A robot wrist's bend reducer is open on its outer side, and we need the piece that closes it. The wrist must be IP67, and it gets knocked.

Measure from the outer face of the reducer's flange. The flange is 186 mm across and 15 mm thick, with twenty holes for M6 on a 172 mm circle; the threads are in the housing behind it. The reducer's body, 150 mm in diameter, stands 7 mm proud and carries an O-ring 3.2 mm up. Inside it the reducer's carrier, 120 mm in diameter, stands 9 mm proud and turns against the flange, so your part must not touch it. The input shaft ends in a bearing of 52 mm outside diameter, at 12 to 19 mm, whose outer ring your part must hold. At peak torque it pushes sideways with about 1.2 kN.

Grease is filled here through an M10 × 1 plug. Fitters must be able to draw the part off its O-ring. There is 45 mm of room outward, plug included. We build 800 a year.

Bearing seat and O-ring bore must share one axis, so the cover is turned from 6061-T6 bar, with both cut from the same side. At 800 a year this needs no casting tool.

A 150 mm bore, 11 mm deep, slips over the reducer's body and closes on the O-ring. Beyond it a 52 mm seat, 0.015 mm tight, holds the bearing's outer ring. Under 1.2 kN it bears only 1,200 / (52 × 7) = 3.3 MPa. A 46 mm recess behind the ring gives the grease room and leaves a 5 mm wall, which is threaded for the plug.

The twenty screws sit in counterbores with 8 mm of metal under their heads, so they clamp cover and reducer flange together and no screw head stands out to catch. The outside slopes from the rim to a flat crown at 27 mm. Two M6 threads in the crown take pulling handles.

The part in build123d (millimetres):

```python
"""Wrist cover. z points outward, and the outer face of the reducer's flange is at z = 55."""

import math
from typing import NamedTuple
from build123d import *

PITCH = {3: 0.5, 4: 0.7, 5: 0.8, 6: 1, 8: 1.25, 10: 1.5, 12: 1.75, 16: 2}
CLEARANCE = {3: 3.4, 4: 4.5, 5: 5.5, 6: 6.6, 8: 9, 10: 11, 12: 13.5, 16: 17.5}
COUNTERBORE = {4: 8, 5: 9.5, 6: 11, 8: 15, 10: 18, 12: 20, 16: 26}
STOCK = 3
LEAD_IN = 0.5
TIGHT = 0.015
TO_FLOOR = "ream to the floor"
PLUG_M = 10
PLUG_PITCH = 1
EDGE_BREAK = 0.5
SLOT_PLAY = 1  # of a dowel along its slot, each way


def polar(r, angle):
    return r * math.cos(math.radians(angle)), r * math.sin(math.radians(angle))


def ring(pcd, count, start=None):
    """Evenly spaced spots; they straddle the first axis unless start is given."""
    return [polar(pcd / 2, (180 / count if start is None else start) + k * 360 / count) for k in range(count)]


def shifted(plane, x=0, y=0, z=0, turn=0):
    return Plane(plane.location * Pos(x, y, z) * Rot(0, 0, turn))


def flipped(plane, z=0):
    return Plane(plane.location * Pos(0, 0, z) * Rot(180, 0, 0))


class Pad(NamedTuple):
    """A machined flat: round (size is its diameter, hole the opening in it) or oblong."""
    plane: Plane
    size: float | tuple
    hole: float = 0
    stock: float = STOCK


class Seat(NamedTuple):
    """A machined bore with a lead-in; cored is the opening before it is cut."""
    plane: Plane
    d: float
    depth: float
    cored: float = 0
    lead_in: float = LEAD_IN


class Rim(NamedTuple):
    """The broken outer edge of a machined flat."""
    plane: Plane


class Mouths(NamedTuple):
    """The broken edges of counterbores or spot faces, where they meet a face."""
    plane: Plane
    spots: list
    d: float


class Slot(NamedTuple):
    """A milled slot with round ends, along the plane's first axis."""
    plane: Plane
    width: float
    length: float
    depth: float


class Holes(NamedTuple):
    """Equal holes: through, blind, flat, ream, ream to the floor, tap or tap through."""
    plane: Plane
    spots: list
    d: float
    depth: float
    kind: str = "through"
    pitch: float = 0


class Bolts(NamedTuple):
    """A screwed joint. The plane is the joint face and looks toward the heads, which bear grip above it."""
    plane: Plane
    spots: list
    m: int
    grip: float
    length: int

    def on(self, plane):
        return self._replace(plane=Plane(plane.location * self.plane.location))

    def tapped(self, through=0):
        depth = through or math.ceil(self.length - self.grip + 2 * PITCH[self.m])
        return Holes(self.plane, self.spots, self.m, depth, "tap through" if through else "tap", PITCH[self.m])

    def cleared(self):
        return Holes(self.plane.offset(self.grip), self.spots, CLEARANCE[self.m], self.grip)

    def sunk(self, depth):
        return Holes(self.plane.offset(self.grip + depth), self.spots, COUNTERBORE[self.m], depth, "flat")


class Dowels(NamedTuple):
    """Pins that clock a joint, half their length on each side of the plane: pressed into one piece, and a sliding fit in the other."""
    plane: Plane
    spots: list
    d: int

    def on(self, plane):
        return self._replace(plane=Plane(plane.location * self.plane.location))

    def behind(self, kind="ream"):
        return Holes(self.plane, self.spots, self.d, self.d + 0.5, kind)

    def before(self, kind="ream"):
        return self.mirrored().behind(kind)

    def mirrored(self):
        return self._replace(plane=flipped(self.plane), spots=[(x, -y) for x, y in self.spots])

    def first(self):
        return self._replace(spots=self.spots[:1])

    def slot(self):
        """The last pin's seat behind the plane. It points at the spigot or first pin, which centres the joint, so that this pin only clocks it"""
        (x0, y0), (x, y) = [*CENTRE, *self.spots][-2:]
        return Slot(shifted(self.plane, x, y, turn=math.degrees(math.atan2(y - y0, x - x0))), self.d, self.d + 2 * SLOT_PLAY, self.behind().depth)


class Reducer(NamedTuple):
    """A bought cycloidal reducer; z runs from the carrier's output face into the unit."""
    carrier: float
    body: float
    flange: float
    case: tuple
    rim: tuple
    length: float
    bore: float
    seal_z: tuple
    face_seal: float
    case_bolts: Bolts
    carrier_bolts: Bolts
    dowel: Dowels
    ratio: int
    crank_pcd: float = 0
    sun: float = 50


XY, CENTRE = Plane.XY, [(0, 0)]
B_RED = Reducer(120, 150, 186, (6, 62), (40, 55), 64, 40.1, (34, 58.2), 112, Bolts(XY.offset(40), ring(172, 20), 6, 23, 35),
                Bolts(XY, ring(97, 12), 8, 55, 65), Dowels(XY, [(48, 0)], 6), 59)
INPUT_BEARING = (40, 52, 67, 7)  # bore, outside, place and width
WRIST_COVER = [(0, 77), (46, 77), (46, 74), (INPUT_BEARING[1] - TIGHT, 74), (INPUT_BEARING[1] - TIGHT, 66, LEAD_IN), (B_RED.body, 66), (B_RED.body, 55, LEAD_IN),
               (186, 55, 0.5), (186, 68, 1.5), (136, 82), (0, 82)]
COVER_PORT = shifted(XY, -6, 15, 82)
COVER_PULLS = Holes(XY.offset(COVER_PORT.origin.Z), ring(108, 2, 117), 6, 8, "tap", PITCH[6])  # for the handles that draw the cover off its O-ring
WRIST_COVER_CUTS = [B_RED.case_bolts.sunk(12), COVER_PULLS, B_RED.case_bolts.cleared()._replace(depth=8), Holes(COVER_PORT, CENTRE, PLUG_M, 5, "tap through", PLUG_PITCH)]


def outline(points):
    """A closed outline through (x, y) corners; a third figure chamfers the corner, or rounds it if negative."""
    spots, runs = [Vector(p[0], p[1]) for p in points], []
    for k, (p, size) in enumerate(zip(spots, [p[2] if len(p) > 2 else 0 for p in points])):
        back, on = (spots[k - 1] - p).normalized(), (spots[(k + 1) % len(spots)] - p).normalized()
        half = math.radians(back.get_angle(on)) / 2
        leg = size if size >= 0 else -size / math.tan(half)
        crown = [p + (back + on).normalized() * (size - size / math.sin(half))] if size < 0 else []
        runs.append([p + back * leg, *crown, p + on * leg])
    return closed(runs)


def closed(runs):
    """The face inside arcs (three points) and lines (two), joined by straights."""
    edges = []
    for run, after in zip(runs, runs[1:] + runs[:1]):
        for part in (run, [run[-1], after[0]]):
            if (part[0] - part[-1]).length > 1e-6:
                edges.append(Edge.make_three_point_arc(*part) if len(part) == 3 else Edge.make_line(*part))
    return Face(Wire(edges))


def belt(circles, inset=0):
    """The outline that runs anticlockwise round circles (x, y, r); a negative radius is a hollow."""
    circles = [(Vector(x, y), r - inset) for x, y, r in circles]
    leave = [math.degrees(math.atan2((q - p).Y, (q - p).X) - math.acos((r - s) / (q - p).length))
             for (p, r), (q, s) in zip(circles, circles[1:] + circles[:1])]
    runs = []
    for k, (p, r) in enumerate(circles):
        turn = (leave[k] - leave[k - 1]) % 360 - (360 if r < 0 else 0)
        runs.append([p + Vector(polar(r, leave[k - 1] + turn * f)) for f in (0, 0.5, 1)])
    return closed(runs)


def oblong(x0, x1, y0, y1, r=0):
    return outline([(x0, y0, -r), (x1, y0, -r), (x1, y1, -r), (x0, y1, -r)])


def centred(width, height, r=0):
    return oblong(-width / 2, width / 2, -height / 2, height / 2, r)


def spin(profile, plane=XY, mode=Mode.ADD):
    """Revolves (diameter, z) corners about the plane's normal."""
    sketch = plane.location * Plane.XZ.location * outline([(p[0] / 2, *p[1:]) for p in profile])
    return revolve(sketch, Axis(plane.origin, plane.z_dir), mode=mode)


def rod(d, z0, z1, plane=XY, mode=Mode.ADD, bore=0):
    return spin([(bore, z0), (d, z0), (d, z1), (bore, z1)], plane, mode)


def prism(sketch, z0, z1, plane=XY, mode=Mode.ADD):
    return extrude(plane.offset(z0).location * sketch, z1 - z0, dir=plane.z_dir, mode=mode)


def drilled_depth(holes):
    """How deep the drill's full diameter goes."""
    return holes.depth + {"tap": 2 * holes.pitch, "ream": 1}.get(holes.kind, 0)


def hole_profile(holes):
    d, depth = holes.d, holes.depth
    if holes.kind in ("through", "tap through", "flat"):
        return [(0, 0), (d, 0), (d, -depth), (0, -depth)]
    drill, floor = d - (0.2 if "ream" in holes.kind else holes.pitch), drilled_depth(holes)
    top, point = (0.5, 118) if holes.kind == TO_FLOOR else (0, 140)
    pilot = [(drill, -depth), (drill, -floor)] if floor > depth else [(drill, -floor)] * (drill < d)
    return [(0, top), (d, top), (d, -depth), *pilot, (0, -floor - drill / 2 / math.tan(math.radians(point / 2)))]


def cutters(cut):
    """What a flat, a seat, a slot or a set of holes or mouths takes away."""
    with BuildPart() as cutter:
        if isinstance(cut, Holes):
            spin(hole_profile(cut))
        elif isinstance(cut, Mouths):
            spin([(0, EDGE_BREAK), (cut.d + 4 * EDGE_BREAK, EDGE_BREAK), (cut.d - 2 * EDGE_BREAK, -2 * EDGE_BREAK), (0, -2 * EDGE_BREAK)])
        elif isinstance(cut, Slot):
            prism(belt([(side * (cut.length - cut.width) / 2, 0, cut.width / 2) for side in (-1, 1)]), -cut.depth, 0)
        elif isinstance(cut, Seat) and not cut.lead_in:
            rod(cut.d, -cut.depth, 0)
        elif isinstance(cut, Seat):
            spin([(0, 0), (cut.d + 2 * cut.lead_in, 0), (cut.d, -cut.lead_in), (cut.d, -cut.depth), (0, -cut.depth)])
        elif isinstance(cut.size, tuple):
            prism(centred(*cut.size, 10), 0, cut.stock + 1)
        else:
            rod(cut.size, 0, cut.stock + 1)
    return [cut.plane.location * Pos(x, y) * cutter.part.solid() for x, y in getattr(cut, "spots", CENTRE)]


def flat_on(faces, plane):
    """The largest of the faces that lie in a plane."""
    return faces.filter_by(plane).filter_by(lambda face: abs(plane.to_local_coords(face.center()).Z) < 0.001).sort_by(SortBy.AREA)[-1]


def machine(*cuts):
    """Cuts flats and seats into the piece being built, then its slots and holes, and breaks its edges."""
    for kinds in ((Pad, Seat), (Slot, Holes), Mouths):
        if tools := [tool for cut in cuts if isinstance(cut, kinds) for tool in cutters(cut)]:
            add(tools, mode=Mode.SUBTRACT)
    for cut in cuts:
        if isinstance(cut, Rim):
            chamfer(flat_on(faces(), cut.plane).outer_wire().edges(), EDGE_BREAK)


with BuildPart() as cover:
    spin(WRIST_COVER)
    machine(*WRIST_COVER_CUTS)

result = cover.part
```
